Please design the floor of a driverless stacker's nose; 300 a year. Datum: steering axis, y toward the forks. Its top lies 92 mm above the floor.

- The bumper lies against its front edge: a 1,600 mm bow through (0, -252), 109 mm corners, sides at x = ±420. It may push with 2.6 kN.
- Side plates start at y = 2, inner faces at x = ±414. A cross wall's front face is at y = 110.
- The drive unit comes up from below on the axis; its gear is 250 mm across. Castors sweep 102 mm radius about (±290, 0).
- A scanner tray hangs through: x = ±40, y = -232 to -146, with M5 screws at (±57, -160).
- M8 screws at (±230, -114) locate the cover.
- Two M12 cable glands: (148, -110), (172, -110).
- A 60 mm boring bar must pass at (-124, -72) after welding.

Everything here is an outline or a hole in one plane, so I laser-cut it from 15 mm S235 and weld its edges to the side plates and the cross wall. The thickness gives the M8 screws a full thread without nuts.

The drive well has a radius of 132 mm, 7 mm more than the gear, and is open to the back. The castor wells have 106 mm, which leaves 4 mm round the sweep. The way for the boring bar is 70 mm wide and runs into the drive well's edge.

The scanner's opening is 88 mm wide, with 4 mm round the tray at front and sides. It leaves a strip 16 mm deep behind the bumper's middle. That is the weakest place: 2.6 kN in its middle, taken as simply supported over 88 mm, gives 57 N m and about 89 MPa. Mild steel is enough. The laser only marks the threaded holes, since the M5 screws' 4.2 mm core holes are too small for it in 15 mm plate; they are drilled and tapped in a jig.

The part in build123d (millimetres):

```python
"""Base plate. Its underside lies on z = 0, which is 77 mm above the floor."""

import math
from build123d import *

SIDES = (1, -1)
BODY_HALF = 420
BODY_BACK = 130
BODY_SEAM = 2
SIDE_T = 6
INSIDE_HALF = BODY_HALF - SIDE_T
BASE_T = 15
NOSE_FRONT, NOSE_SWEEP, NOSE_BOW, NOSE_CORNER = -252, 1600, 11.5, 109
BULKHEAD_T = 20
DRIVE_ROOM = 132
CASTOR_ROOM = 106
BORING_HOLE = 70
RISER_X, RISER_Y = (148, 172), -110  # where the scanner's and the contact edge's leads climb
FOOT_X = 230
FOOT_Y = -114
MODULE = 2
RING_TEETH = 123
PINION_TEETH = 20
STEER_ANGLE = 210
STEER_R = MODULE * (RING_TEETH + PINION_TEETH) / 2
CASTOR_X = 290
TRAY_TIP = -232
HOOD_HALF = 40
HOOD_Y = (-218, -176, -146)
HOOD_SCREW = (57, -160)


def polar(radius, angle):
    return radius * math.cos(math.radians(angle)), radius * math.sin(math.radians(angle))


def circles(diameter, places):
    """Round holes in the open sketch."""
    with Locations(*places):
        Circle(diameter / 2, mode=Mode.SUBTRACT)


def window(x0, x1, y0, y1, radius=0, mode=Mode.ADD):
    """A rectangle in the open sketch, by its edges."""
    with Locations(((x0 + x1) / 2, (y0 + y1) / 2)):
        RectangleRounded(abs(x1 - x0), abs(y1 - y0), radius, mode=mode) if radius else Rectangle(abs(x1 - x0), abs(y1 - y0), mode=mode)


def bow_line(front, sweep, bow, corner, inset, back, draft=0):
    """The plan of nose and cover: a bowed front, a short flat, a round corner and a straight side to y = back, on both sides."""
    a, d = math.radians(bow), math.radians(draft)
    front, sweep, corner, half = front + inset, sweep - inset, corner - inset, BODY_HALF - inset / math.cos(d)
    start = Vector(sweep * math.sin(a), front + sweep * (1 - math.cos(a)))
    along, inward = Vector(math.cos(a), math.sin(a)), Vector(-math.sin(a), math.cos(a))
    centre = start + inward * corner
    flat = along * (half - corner / math.cos(d) + centre.Y * math.tan(d) - centre.X) / (along.X - along.Y * math.tan(d))
    right = [start, start + flat, centre + flat + Vector(math.cos(d), -math.sin(d)) * corner, Vector(half + back * math.tan(d), back)]
    left = [Vector(-p.X, p.Y) for p in right]
    with BuildLine() as line:
        Line(left[3], left[2])
        RadiusArc(left[2], left[1], -corner)
        Line(left[1], left[0])
        ThreePointArc(left[0], (0, front), right[0])
        Line(right[0], right[1])
        RadiusArc(right[1], right[2], -corner)
        Line(right[2], right[3])
    return line.wire()


def nose_line(inset, back):
    return bow_line(NOSE_FRONT, NOSE_SWEEP, NOSE_BOW, NOSE_CORNER, inset, back)


def closed(line):
    """The face inside a plan line, shut across its back."""
    return Face(Wire([*line.edges(), Edge.make_line(line @ 1, line @ 0)]))


STEER_AT = polar(STEER_R, STEER_ANGLE)

back = BODY_BACK - BULKHEAD_T
with BuildPart() as plate:
    with BuildSketch():
        add(closed(nose_line(0, BODY_SEAM)))
        window(-INSIDE_HALF, INSIDE_HALF, 0, back)
        for x, room in ((0, DRIVE_ROOM), (CASTOR_X, CASTOR_ROOM), (-CASTOR_X, CASTOR_ROOM)):  # wheel wells
            circles(2 * room, [(x, 0)])
            window(x - room, x + room, 0, back, mode=Mode.SUBTRACT)
        circles(12, [(x, RISER_Y) for x in RISER_X])
        window(-HOOD_HALF - 4, HOOD_HALF + 4, TRAY_TIP - 4, HOOD_Y[2] + 2, 2, Mode.SUBTRACT)  # the scanner's well
        circles(5, [(s * HOOD_SCREW[0], HOOD_SCREW[1]) for s in SIDES])
        circles(8, [(s * FOOT_X, FOOT_Y) for s in SIDES])
        circles(BORING_HOLE, [STEER_AT])
    extrude(amount=BASE_T)

result = plate.part
```
